- A short fixed axle that carries one guide roller of a forklift mast.
- It stands on a 15 mm steel plate with a 20 mm hole. Nothing may project from the plate's far side.
- The roller is a sealed bearing: bore 35, width 23, outside 79.6. Its turning outer ring begins at diameter 50.
- The inner ring starts 5.5 mm from the plate, including a 1 mm shim ring (35 × 45) that may be left out to set side play.
- A bronze pad, 46 mm across with an M6 countersunk screw, closes the end and must clamp the inner ring with or without the shim.
- Radial load is 15 kN at mid-roller.
- 240 a year.

This is a round piece with one fitted seat, so it is turned from S355 bar, which welds well to the plate.

A 19.9 mm spigot centres it in the 20 mm hole. It is 10 mm long in a 15 mm plate, so nothing comes through. Above it a 48 mm collar, 4.5 mm high, takes the weld round its edge and carries the shim. The collar stays inside diameter 50, so the outer ring turns free.

The seat is 34.98 mm for the 35 mm bore. At the collar the lever is 12.5 mm, and 15 kN gives 188 N·m: 45 MPa on that diameter.

The end stops 27.3 mm from the plate. The bearing ends at 28.5 with the shim and 27.5 without, so the pad always meets the inner ring first. An M6 thread, 14 mm deep, holds the pad.

The part in build123d (millimetres):

```python
"""Roller stub."""

import math
from build123d import *

Z = Vector(0, 0, 1)
CUT = Mode.SUBTRACT
PITCH = {3: 0.5, 4: 0.7, 5: 0.8, 6: 1, 8: 1.25, 10: 1.5, 12: 1.75, 16: 2}  # ISO metric coarse
ROLLER_W = 23
STUB_COLLAR = 5.5
ROLLER_SHIM = 1  # part of the collar's height, chosen on assembly to set the side play


def outline(points):
    """A closed sketch through corners (u, v) or (u, v, radius)."""
    corners, path = [Vector(p[0], p[1]) for p in points], []
    for k, (corner, p) in enumerate(zip(corners, points)):
        if len(p) < 3 or not p[2]:
            path.append((corner,))
            continue
        a, b = (corners[k - 1] - corner).normalized(), (corners[(k + 1) % len(corners)] - corner).normalized()
        half = math.radians(a.get_angle(b)) / 2
        path.append((corner + a * (p[2] / math.tan(half)), corner + (a + b).normalized() * (p[2] / math.sin(half) - p[2]), corner + b * (p[2] / math.tan(half))))
    edges = []
    for here, after in zip(path, path[1:] + path[:1]):
        edges += [Edge.make_three_point_arc(*here)] if len(here) > 1 else []
        edges += [Edge.make_line(here[-1], after[0])] if (after[0] - here[-1]).length > 1e-6 else []
    return Face(Wire(edges))


def spun(profile, at=(0, 0, 0), along=Z, mode=Mode.ADD):
    """Revolves a half section (r, z) about an axis."""
    revolve(Plane(at, z_dir=along) * (Plane.XZ * outline(profile)), Axis(at, along), mode=mode)


def tapped(points, along, m, depth, pitch=None):
    """Blind threads, drilled three pitches deeper."""
    core, floor = (m - (pitch or PITCH[m])) / 2, depth + 3 * (pitch or PITCH[m])
    for p in points:
        spun([(0, 0), (m / 2, 0), (m / 2, depth), (core, depth), (core, floor), (0, floor + 0.6 * core)], p, along, CUT)


STUB_END = STUB_COLLAR + ROLLER_W
STUB_TIP = STUB_END - ROLLER_SHIM - 0.2
STUB = ((0, -10), (9.2, -10), (9.95, -9.2), (9.95, 0), (24, 0), (24, STUB_COLLAR - ROLLER_SHIM), (17.49, STUB_COLLAR - ROLLER_SHIM), (17.49, STUB_TIP - 1), (16.7, STUB_TIP), (0, STUB_TIP))

with BuildPart() as p:
    spun(STUB)
    tapped([(0, 0, STUB_TIP)], -Z, 6, 14)

result = p.part
```
